In a motor's holding brake, springs push this part against a friction lining, and an electromagnet pulls it back. Angles are seen from the rear, with 90° up.
- Six springs of 67 N press on its front, 32.75 mm from the axis, every 60° from 0°.
- The magnet faces the same side: inner pole 22 to 38 mm diameter, coil groove to 58 mm, outer pole to 73 mm. The inner pole works at about 1.2 T.
- Travel: 0.2 to 0.25 mm.
- The lining, 49 to 59 mm diameter, bears on the rear with up to 4.4 N m.
- Three fixed sleeves, 5.45 mm in diameter, at 30°, 150° and 270° on the 32.75 mm radius, guide it and take that torque. Free turning: at most 0.3°.
- A hub of 21.8 mm diameter turns inside it.
- Leads pass above, down to 32.1 mm from the axis.
- 5,000 a year.

The part is a magnetic path first, so it is mild steel, and its thickness follows from the flux. At 4.8 mm the section round the 38 mm diameter is 573 mm², against 754 mm² in the inner pole. With 1.2 T in the pole it carries 1.6 T, close to where mild steel saturates. I wouldn't go thinner.

It is blanked and pierced from 5 mm strip, drilled in a jig, ground on both faces and phosphated. Grinding matters because the whole travel is only 0.2 mm.

The 5.6 mm holes slide on the sleeves with 0.15 mm of play, which is 0.26° at 32.75 mm. Each sleeve takes 4.4 / 0.03275 / 3 = 45 N.

The 23 mm bore clears the hub by 0.6 mm all round. A flat 32 mm above the axis lets the leads by. Two more at 210° and 330° keep the pull even.

CAD program (CadQuery, mm):

```python
"""Armature."""

import cadquery as cq

BRAKE_D = 73
BRAKE_R = 32.75
BRAKE_MOUNTS = (30, 150, 270)
BRAKE_FLATS = (90, 210, 330)
BRAKE_FLAT = 32
ARMATURE_T = 4.8
ARMATURE_BORE = 23
ARMATURE_HOLE = 5.6


def flatted_rim(flat, thickness):
    """The brake's outline, with three flats that far from the axis."""
    beyond_flats = (
        cq.Workplane("XY")
        .polarArray(flat + BRAKE_D / 2, BRAKE_FLATS[0], 360, len(BRAKE_FLATS))
        .rect(BRAKE_D, BRAKE_D)
        .extrude(thickness)
    )
    return cq.Workplane("XY").circle(BRAKE_D / 2).extrude(thickness).cut(beyond_flats)


def make_armature():
    holes = (
        cq.Workplane("XY")
        .polarArray(BRAKE_R, BRAKE_MOUNTS[0], 360, len(BRAKE_MOUNTS))
        .circle(ARMATURE_HOLE / 2)
        .extrude(ARMATURE_T)
    )
    bore = cq.Workplane("XY").circle(ARMATURE_BORE / 2).extrude(ARMATURE_T)
    return flatted_rim(BRAKE_FLAT, ARMATURE_T).cut(bore).cut(holes)


result = make_armature()
```
